A small steering controller sits under a port truck's deck in an aluminium housing, 144 × 210 mm, whose open side has to be closed against spray and salt. From the housing's centre, four M5 threads stand at 66 mm across and 92 mm along. Between them and the pocket runs a groove 2.4 mm deep with a soft sponge cord, 3.5 mm high. The closure must press the cord down evenly and come off for service with a hand key. Cables enter elsewhere, and nothing rests on it. Yearly need: 180.

The sponge only seals if it stays squeezed between the screws, which are 184 mm apart on the long sides, so stiffness sets the thickness. I take the cord to push back with about 0.2 N/mm. A 20 mm strip along the edge, 4 mm thick, then bows by some 0.4 mm, well under the 1.1 mm of squeeze. At 2 mm it would be eight times as soft, and the cord would lose most of its squeeze midway between the screws.

So the lid is a flat 4 mm plate of aluminium 5052, cut by laser and left bare, since this alloy resists salt well; the same metal family as the housing also avoids a corroding pair. It covers the housing to its edges, with 3 mm corners, and comes down metal to metal, so the groove's depth fixes the squeeze and not the fitter's hand. Four 5.5 mm holes take M5 button screws, whose 9.5 mm heads stay inside the edge.

The model, in CadQuery:

```python
"""Node lid."""

import cadquery as cq

CLEAR = {4: 4.5, 5: 5.5, 6: 6.6, 8: 9, 10: 11, 12: 13.5, 16: 17.5, 20: 22, 24: 26}  # clearance holes
NODE = (144, 210, 42)
NODE_LID_T = 4
NODE_LID_SCREWS = (66, 92)


def grid(xs, ys):
    return [(x, y) for x in xs for y in ys]


def both(v):
    return (-v, v)


NODE_LID_HOLES = grid(both(NODE_LID_SCREWS[0]), both(NODE_LID_SCREWS[1]))

lid = (
    cq.Workplane("XY")
    .rect(*NODE[:2])
    .extrude(NODE_LID_T)
    .edges("|Z")
    .fillet(3)
    .faces(">Z")
    .workplane(origin=(0, 0, NODE_LID_T))
    .pushPoints(NODE_LID_HOLES)
    .hole(CLEAR[5])
)

result = lid
```
